- Sets a camera head 20 mm off a robot's tool face. 2,000 a year.
- Datum: tool face z = 0, wrist axis; the head is at z = -20.
- Tool face to ISO 9409-1-50-4-M6: spigot 63 h8, 6.5 mm long, ending at a shoulder 88 across; recess 31.5; four M6 threads on a 50 circle at 45°; a 6 mm dowel on it at 90°, reaching 6.2 into this part.
- Head: a flat plate. Four M6 screws pass up through plate and spacer. Two 4 mm dowels stand 4 mm out of the plate on the 50 circle, at 0° and 180°.
- Payload 10 kg, 212 mm from the axis; 110 N m about the axis when the wrist's brake slips.
- Low mass counts: it is part of the payload.

Both faces are round and must be parallel, so the spacer is turned from 6061-T6, drilled, milled for its one slot, and anodised.

A collar reaches up round the 63 mm spigot and centres the head. It is 6.3 mm high, 0.2 short of the wrist's shoulder, so that the spacer seats on the tool face and nowhere else. Outside it keeps the wrist's 88 mm.

Four M6, at about 6.7 kN each, hold 4 x 6.7 kN x 0.15 x 25 mm = 100 N m by friction. The dowels take the other 10 and set the angle. Of the head's two, one sits in a 4.05 mm hole, the other in a slot that points at it and takes up the error in their distance.

To save mass, a ring-shaped pocket from 61 to 82 mm diameter is cut 16 deep from below. It leaves the screws' ring whole and a 3 mm outer wall.

The part in build123d (millimetres):

```python
"""Tool spacer."""

import math
from dataclasses import dataclass
from functools import cache
from build123d import *

LEAD_IN = 0.5
BREAK = 0.3
CLEARANCE = {2.5: 2.9, 3: 3.4, 4: 4.5, 5: 5.5, 6: 6.6, 8: 9}
HEX_HEAD = {3: (5.5, 2, 6.4, 0.5), 4: (7, 2.8, 8.2, 0.8), 6: (10, 4, 11.6, 1.6)}  # flats, height, washer, its thickness
SEAM_SCREWS = 10
SEAM_PHASE = 18  # first screw from the alignment screw
SEAM_ODD = 5  # the last screw is out of step, so that a connection goes together in one position only
SEAM_ANGLES = [SEAM_PHASE + k * 360 / SEAM_SCREWS - SEAM_ODD * (k == SEAM_SCREWS - 1) for k in range(SEAM_SCREWS)]
SPIGOT_PLAY = 0.1
MOUTH, MOUTH_ANGLE = 0.6, 30  # the lead-in of a connection's bore: depth and angle
KEYHOLE_PLAY = 0.4
FLAT_RING_T = 1.2
SLIDE_RING_T = 1


@dataclass(frozen=True)
class Seam:
    """A keyhole connection. z = 0 is the mating face, +z the keyholed side, +x the alignment screw."""

    name: str
    radius: float
    band: float
    plate: float
    screw: int
    screw_length: int
    bolt_r: float
    pilot_r: float
    dish_r: float
    twist: float
    align_length: int

    plate_r = property(lambda s: s.radius - FLAT_RING_T - SLIDE_RING_T)
    spigot_r = property(lambda s: s.pilot_r - SPIGOT_PLAY / 2)
    mouth_r = property(lambda s: s.pilot_r + MOUTH * tan(MOUTH_ANGLE))
    keyhole_d = property(lambda s: HEX_HEAD[s.screw][2] + KEYHOLE_PLAY)
    engaged = property(lambda s: s.screw_length - s.plate - HEX_HEAD[s.screw][3])
    screws = property(lambda s: [Rot(0, 0, angle) * Pos(s.bolt_r, 0) for angle in SEAM_ANGLES])
    eyes = property(lambda s: [Rot(0, 0, s.twist) * spot for spot in s.screws])


SMALL_SEAM = Seam("Small", radius=44, band=9, plate=3.5, screw=3, screw_length=10, bolt_r=37.2, pilot_r=33.5, dish_r=32, twist=15, align_length=12)


def tan(angle):
    return math.tan(math.radians(angle))


DOWEL_DEPTH = 4.5
DOWEL_SEAT, DOWEL_FLOAT = 4.05, 1  # a pair of pressed-in dowels slips into a hole and a slot, which takes their distance's error each way
TOOL_SPIGOT_R = 31.5
TOOL_SPIGOT = 6.5
TOOL_RECESS_R = 15.75
TOOL_BOLT_R = 25
TOOL_PIN_D = 6
TOOL_PIN_DEPTH = 6.2
HANGING = (Align.CENTER, Align.CENTER, Align.MAX)
SPACER_H = 20
SPACER_POCKET_R, SPACER_POCKET = (30.5, 41), 16


def outline(*corners, plane=Plane.XZ):
    """A polygon, by default a half section for a revolve. A third number breaks that corner: a chamfer, or if negative a radius."""
    with BuildSketch(plane) as sketch:
        Polygon(*[corner[:2] for corner in corners], align=None)
        for u, v, size in (corner for corner in corners if len(corner) == 3):
            vertex = sketch.vertices().sort_by_distance((u, v, 0))[0]
            if size > 0:
                chamfer(vertex, size)
            else:
                fillet(vertex, -size)
    return sketch.sketch


@cache
def make_ring(bore_r, outer_r, height):
    """A plain ring: here the pocket that is cut away."""
    with BuildPart() as ring:
        with BuildSketch():
            Circle(outer_r)
            Circle(bore_r, mode=Mode.SUBTRACT)
        extrude(amount=height)
    return ring.part


SPACER_DOWELS = list(PolarLocations(TOOL_BOLT_R, 2))


def dowel_slot(pair):
    """The centres of the second dowel's slot, which points at the first."""
    first, second = (spot.position for spot in pair)
    return [second + (second - first).normalized() * side * DOWEL_FLOAT for side in (-1, 1)]


def dowel_seats(pair):
    """The hole that locates and the slot that clocks, about the face that the dowels cross."""
    with BuildPart() as seats:
        with BuildSketch():
            with Locations(pair[0]):
                Circle(DOWEL_SEAT / 2)
            SlotCenterPoint(pair[1].position, dowel_slot(pair)[1], DOWEL_SEAT)
        extrude(amount=DOWEL_DEPTH, both=True)
    return seats.part


@cache
def make_tool_spacer():
    r, collar, seats = SMALL_SEAM.radius, TOOL_SPIGOT - 0.2, dowel_seats(SPACER_DOWELS)
    with BuildPart() as spacer:  # ISO 9409-1-50-4-M6
        revolve(outline((TOOL_RECESS_R, -SPACER_H, BREAK), (r, -SPACER_H, 1), (r, collar, BREAK), (TOOL_SPIGOT_R, collar, LEAD_IN), (TOOL_SPIGOT_R, 0), (TOOL_RECESS_R, 0, BREAK)))
        with Locations((0, 0, -SPACER_H)):
            add(make_ring(*SPACER_POCKET_R, SPACER_POCKET), mode=Mode.SUBTRACT)
        with PolarLocations(TOOL_BOLT_R, 4, 45):
            Hole(CLEARANCE[6] / 2)
        with Locations((0, TOOL_BOLT_R)):
            Cylinder(TOOL_PIN_D / 2, TOOL_PIN_DEPTH, align=HANGING, mode=Mode.SUBTRACT)
        with Locations((0, 0, -SPACER_H)):
            add(seats, mode=Mode.SUBTRACT)
    return spacer.part


result = make_tool_spacer()
```
